The forearm of a powered lifting suit needs its main member, six a year. It hangs on the elbow's lower axle and is turned by a push rod.

Datum: that axle, 8 mm, pressed into your part; y to the rear, z up, arm straight. Positions are (y, z) in mm.
- A 5 mm thick gear sector lies on your outer face, held by a 5 mm dowel at (0, −30) and an M5 screw at (0, −46). Both share a 12 mm gap between cheeks.
- The push rod's M5 pivot screw enters at (60, 22).
- A stop pad, 14 mm in diameter, stands at (30, 25). As the elbow bends it swings up and away, round the axle.
- A strap and two cradles fix with pairs of M4 screws, 18 mm apart across the arm, at z = −85, −135 and −185.

Loads: 147 N of patient at z = −135, and up to 1.5 kN from the rod with the arm straight.

Everything here attaches to one flat plane, so one plate can be both forearm and crank. I laser-cut it from 6 mm 7075-T6, which with the 5 mm sector leaves 1 mm of total play between the cheeks. Axle and dowel holes are reamed 0.03 mm under size for a press fit; the screw holes are tapped.

The arm tapers from 36 mm wide at the axle to 32 mm at the wrist end, 225 mm down. The patient's 147 N × 135 mm = 20 N m bends it edgewise, at about 15 MPa beside the axle hole.

A straight crank to the rod pivot would run into the stop pad. Mine leaves low, turns up behind the pad and clears it by about 1 mm with the arm straight, its closest position. The rod pushes 6.5 mm beside the plate's middle: 1.5 kN × 6.5 mm on the 17 mm of metal left at the M5 hole is about 96 MPa, well under the alloy's yield of about 500.

The part in OpenSCAD (millimetres):

```openscad
// Forearm link. Its crank reaches round the rear stop post.

$fn = 96;

FOREARM = 250;
PRESS = 0.03;
LINK_T = 6;
LINK_R = 16;
HUB_R = 18;
MODULE = 2;
TEETH = 25;
AXLE_GAP = MODULE * TEETH;
HALF = AXLE_GAP / 2;
SECTOR_DOWEL = 30;
SECTOR_SCREW = 46;
ROD_SCREW = 5;
ELBOW_CRANK = [64, 20];  // radius, angle
FOREARM_AT = 85;
WRIST_AT = [135, 185];
CUFF_SCREW = 9;

function polar(r, angle) = [r * cos(angle), r * sin(angle)];

// The outline stretched round circles [x, y, r].
module outline(circles) {
    hull()
        for (c = circles)
            translate([c[0], c[1]]) circle(c[2]);
}

module holes(d, places) {
    for (p = places)
        translate(p) circle(d = d);
}

// The pressed axle at the origin, with the sector's dowel and screw along the link.
module axle_seat(axle, way) {
    holes(axle - PRESS, [[0, 0]]);
    holes(5 - PRESS, [[0, way * SECTOR_DOWEL]]);
    holes(5, [[0, way * SECTOR_SCREW]]);
}

module cuff_holes(heights) {
    holes(4, [for (y = heights, x = [-CUFF_SCREW, CUFF_SCREW]) [x, y]]);
}

bend = polar(ELBOW_CRANK[0], 9);
crank_end = polar(ELBOW_CRANK[0], ELBOW_CRANK[1]);

linear_extrude(LINK_T)
    difference() {
        union() {
            outline([[0, 0, HUB_R], [0, HALF + LINK_R - FOREARM, LINK_R]]);
            outline([[0, 0, 13], [0, -20, 13], [bend[0], bend[1], 11]]);
            outline([[bend[0], bend[1], 11], [crank_end[0], crank_end[1], 11]]);
        }
        axle_seat(8, -1);
        holes(ROD_SCREW, [crank_end]);
        cuff_holes([-FOREARM_AT, for (d = WRIST_AT) -d]);
    }
```
